This cover closes the upper front of a delivery robot, over headlights and forward cameras. In mm from the floor, midway between the wheels, nose toward −y:

- Front panel behind it: nose at y −308 (R 531), corners R 135 about (±108, −158). A gasket needs a 2 mm gap.
- Headlight lenses, 88 × 60 with R 13 corners, at z 602, turned 37° to each side.
- Camera hood opening 54 × 38, at z 592 in the middle.
- Two stereo cameras, 90 long and 25 high, front faces centred at (±92, −308, 671), turned 22° outward. One dark window will cover both.
- Lid seam: the rear edge drops at y −244 to z 684, slopes to (−218, 656), then drops again.
- The roof continues the lid's crown: top z 702 at y −170, R 1600 across, R 3700 along.
- A satellite antenna sits under the roof.
- Four M4 screws hold it from inside, in nuts bonded to its inner face: two at z 646 above the headlights, two at z 576 between headlights and camera hood.
- Sun, rain, knocks. 300 a year.

The stereo cameras shape this part. Turned 22° outward, their inner ends reach y −325, ahead of the panel. So the face swells into a brow: a round tip of 90 mm radius at y −346, with two flat cheeks parallel to the cameras. It grows out of the lower face between z 620 and 653.

Face, brow and front roof are one piece, so no joint lies above the cameras. I form it from ASA with a 3 mm wall. ASA stands up to sunlight, and the antenna receives through it. One forming tool suits 300 a year; an injection mould of this size would not.

The openings are routed after forming. A single slot of 300 × 25 mm serves both stereo cameras. The headlight windows are 89 × 61 mm. That leaves 0.5 mm for adhesive at each end, and as much above and below. A height of 60.2 mm would leave only 0.1 mm there, which is less than a router holds on a formed part: some lenses would not go in. The model below lacks the bonded nuts for the screws.

The lower edge is at z 556, some 16 mm below the lamps, which leaves a band for the gasket. Its outer corners are rounded to 24 mm. The rear edge is trimmed to the lid's seam, and the roof's front edge is rounded.

The part in CadQuery (millimetres):

```python
"""Visor. Visor, brow and the fixed front of the roof in one."""

import math
import cadquery as cq

GASKET_T = 2
CORNER_X, CORNER_Y, CORNER_R = 108, -158, 135
NOSE_Y = -308
WALL = 3
GLUE = 0.1
CROWN_Y, CROWN_Z, CROWN_ACROSS, CROWN_ALONG, CROWN_EDGE = -170, 702, 1600, 3700, 7
COWL_SEAM = [(-244, 720), (-244, 684), (-218, 656)]
VISOR_Z, VISOR_CORNER, VISOR_GAP = 556, 24, GASKET_T
BEAK_Y, BEAK_R, BEAK_Z = -346, 90, (620, 653)
BROW_Z = 671
BROW_SLOT = (300, 25)
LAMP_ANGLE, LAMP_Z, LAMP_SIZE, LAMP_CORNER = 37, 602, (88, 60), 13
FRONT_CAM_Z, FRONT_CAM_SIZE = 592, (54, 38)


def sin(a):
    return math.sin(math.radians(a))


def cos(a):
    return math.cos(math.radians(a))


def ease(t):
    t = min(max(t, 0), 1)
    return t * t * (3 - 2 * t)


def crowning(half_span, reach):
    """Radius of the arc that joins two corner arcs and bulges to reach, and the angle at which it meets them."""
    r = (half_span**2 + reach**2 - CORNER_R**2) / (2 * (reach - CORNER_R))
    return r, math.degrees(math.asin(half_span / (r - CORNER_R)))


FRONT_R, FRONT_A = crowning(CORNER_X, CORNER_Y - NOSE_Y)


def on_body(turn, z=0, off=0):
    """The upright plane that touches the front of the body's outline, moved out by off: turn 0 is ahead, 90 to the left."""
    a = abs(turn)
    if a < FRONT_A:
        x, y, r = 0, NOSE_Y + FRONT_R, FRONT_R
    else:
        x, y, r = CORNER_X, CORNER_Y, CORNER_R
    origin = (math.copysign(1, turn) * (x + (r + off) * sin(a)), y - (r + off) * cos(a), z)
    return cq.Plane(origin=origin, xDir=(cos(turn), sin(turn), 0), normal=(sin(turn), -cos(turn), 0))


def pane(w, h, r):
    return cq.Sketch().rect(w, h).vertices().fillet(r)


def skin(net, wall):
    """A smooth solid through rows of points that rise and run anticlockwise; with wall, the room inside that wall."""
    wires, last, n = [], len(net) - 1, len(net[0])
    for i, row in enumerate(net):
        points = []
        for j, p in enumerate(row):
            along = row[min(j + 1, n - 1)] - row[max(j - 1, 0)]
            up = net[i + 1][j] - net[max(i - 1, 0)][j] if i < last else cq.Vector(0, 0, 1)
            points.append(p - along.cross(up).normalized() * wall)
        edge = cq.Edge.makeSpline(points, parameters=list(range(n)))
        wires.append(cq.Wire.assembleEdges([edge, cq.Edge.makeLine(points[-1], points[0])]))
    return cq.Workplane(obj=cq.Solid.makeLoft(wires))


def front_row(z, off, push):
    """Points round the nose from flank to flank, each pushed forward by push(x, y, z)."""
    left = [FRONT_A * k / 14 for k in range(1, 14)] + [FRONT_A + (87 - FRONT_A) * k / 16 for k in range(17)]
    points = [on_body(t, z, off).origin for t in (*[-t for t in left[::-1]], 0, *left)]
    return [cq.Vector(p.x, p.y - push(p.x, p.y, z), z) for p in points]


VISOR_OFF = WALL + VISOR_GAP
BEAK_CENTRE = BEAK_Y + BEAK_R
BEAK_A = math.degrees(math.acos((CORNER_R + VISOR_OFF - BEAK_R) / math.hypot(CORNER_X, CORNER_Y - BEAK_CENTRE)) - math.atan2(CORNER_X, CORNER_Y - BEAK_CENTRE))


def beak(x, y, z):
    """The brow: a round tip and two flat cheeks that run into the corners."""
    if abs(x) > CORNER_X + (CORNER_R + VISOR_OFF) * sin(BEAK_A):
        return 0
    ahead = math.sqrt(BEAK_R**2 - x * x) if abs(x) < BEAK_R * sin(BEAK_A) else (BEAK_R - abs(x) * sin(BEAK_A)) / cos(BEAK_A)
    return (y - BEAK_CENTRE + ahead) * ease((z - BEAK_Z[0]) / (BEAK_Z[1] - BEAK_Z[0]))


def crown(wall):
    """All that lies under the lid's doubly curved top."""
    r, top = CROWN_ACROSS - wall, CROWN_Z - wall
    edge = top - 300**2 / (2 * r)
    axis_z = CROWN_Z - CROWN_ALONG
    return (
        cq.Workplane("XZ", origin=(0, CROWN_Y, 0))
        .moveTo(-300, edge)
        .bezier([(0, 2 * top - edge), (300, edge)], includeCurrent=True)
        .lineTo(300, 480)
        .lineTo(-300, 480)
        .close()
        .revolve(14, (0, axis_z, 0), (1, axis_z, 0))
        .rotate((0, CROWN_Y, axis_z), (1, CROWN_Y, axis_z), -9)
    )


def crowned(body, wall):
    """The body cut to the crown, with its top edge rounded."""
    return (
        body.intersect(crown(wall))
        .faces("%REVOLUTION")
        .edges()
        .filter(lambda e: e.BoundingBox().ymin < BEAK_CENTRE)
        .fillet(CROWN_EDGE - wall)
    )


def visor_form(wall):
    return crowned(skin([front_row(z, VISOR_OFF, beak) for z in range(546, 712, 4)], wall), wall)


def visor_side():
    return (
        cq.Workplane("YZ")
        .polyline([(-400, VISOR_Z), (COWL_SEAM[2][0], VISOR_Z), *COWL_SEAM[::-1], (-400, COWL_SEAM[0][1])])
        .close()
        .extrude(300, both=True)
    )


def lamp_window():
    return (
        cq.Workplane(on_body(LAMP_ANGLE, LAMP_Z, 8))
        .placeSketch(pane(LAMP_SIZE[0] + 1, LAMP_SIZE[1] + 1, LAMP_CORNER))  # 0.5 for adhesive on each side of a lens
        .extrude(-22)
    )


def camera_window():
    return (
        cq.Workplane(on_body(0, FRONT_CAM_Z, VISOR_GAP - GLUE + 6))
        .placeSketch(pane(*FRONT_CAM_SIZE, 6))
        .extrude(-12)
    )


def brow_window():
    return cq.Workplane("XZ", origin=(0, BEAK_Y - 2, BROW_Z)).slot2D(*BROW_SLOT).extrude(-70)


def visor_corner():
    """The scrap at the rounded lower corner on the left."""
    y, r = COWL_SEAM[2][0], VISOR_CORNER
    plane = on_body(LAMP_ANGLE, LAMP_Z, 2)
    tip = plane.toLocalCoords(cq.Vector(CORNER_X + math.sqrt((CORNER_R + VISOR_OFF)**2 - (y - CORNER_Y)**2), y, VISOR_Z))
    return (
        cq.Workplane(plane)
        .center(tip.x, tip.y)
        .moveTo(-r - 4, 0)
        .lineTo(-r, 0)
        .tangentArcPoint((0, r), relative=False)
        .lineTo(0, r + 4)
        .lineTo(10, r + 4)
        .lineTo(10, -10)
        .lineTo(-r - 4, -10)
        .close()
        .extrude(30, both=True)
    )


visor = visor_form(0).cut(visor_form(WALL)).intersect(visor_side())
visor = visor.cut(camera_window()).cut(brow_window())
for tool in (lamp_window(), visor_corner()):
    visor = visor.cut(tool).cut(tool.mirror("YZ"))

result = visor
```
